Two upright plates stand on either side of a wheel, with their inner faces 285.75 mm apart. A 7.5 kg drive motor overhangs from one of them, its centre of mass about 130 mm out, and jolts of 5 g try to tilt that plate. We want a member that joins the plates' tops, 337 mm above the axle where both are held.

Each plate offers two M6 screws from outside, 40 mm apart on a level line. A sheet cover rests on the member and is held by M5 screws from above, 100 mm to each side of mid-length.

Between the gearbox and the cover there is 31 mm of height, and the cover is 137 mm wide inside. The place is damp but shielded. Eighty are needed each year.

The load is small. A 5 g jolt gives 7.5 x 49 x 0.13 = 48 N m, and over 337 mm of height that is 142 N along the member. Threads and squareness set the size instead.

A piece of 63.5 x 12.7 mm 6061-T6 flat bar, sawn to 285.75 mm, does the job. Its 12.7 mm thickness leaves 3.3 mm of metal above and below the M6 threads in its ends. The 63.5 mm width leaves 8.7 mm of metal outside each thread and gives the plates a broad face to sit square on. The end threads are 13 mm deep.

The top face carries the cover directly, with two tapped M5 holes through the bar. At 12.7 mm high it leaves about 18 mm free above the gearbox. Tumbling breaks the sawn edges, then the bar is anodised with its threads masked.

The part in CadQuery (millimetres):

```python
"""Arm tie."""

import cadquery as cq

P13 = 12.7
P32 = 31.75
PITCH = {3: 0.5, 4: 0.7, 5: 0.8, 6: 1, 8: 1.25, 10: 1.5, 12: 1.75}
COLUMN = 63.5
GUIDE_U = 127
FORK_U = GUIDE_U + P32 / 2
SIDES = ("<X", ">X")


def tap(body, size, places, depth, face, run_out=4):
    """Blind threads below a face, with the tap drill run_out pitches deeper."""
    drill = round(size - PITCH[size] + 0.01, 1)
    return (
        body.faces(face)
        .workplane(origin=(0, 0, 0))
        .pushPoints(places)
        .cboreHole(drill, size, depth, depth + run_out * PITCH[size])
    )


tie = (
    cq.Workplane("XY")
    .box(2 * FORK_U, COLUMN, P13)
    .faces(">Z")
    .workplane(origin=(0, 0, 0))
    .pushPoints([(-100, 0), (100, 0)])
    .hole(5)
)
for side in SIDES:
    tie = tap(tie, 6, [(-20, 0), (20, 0)], 13, side)

result = tie
```
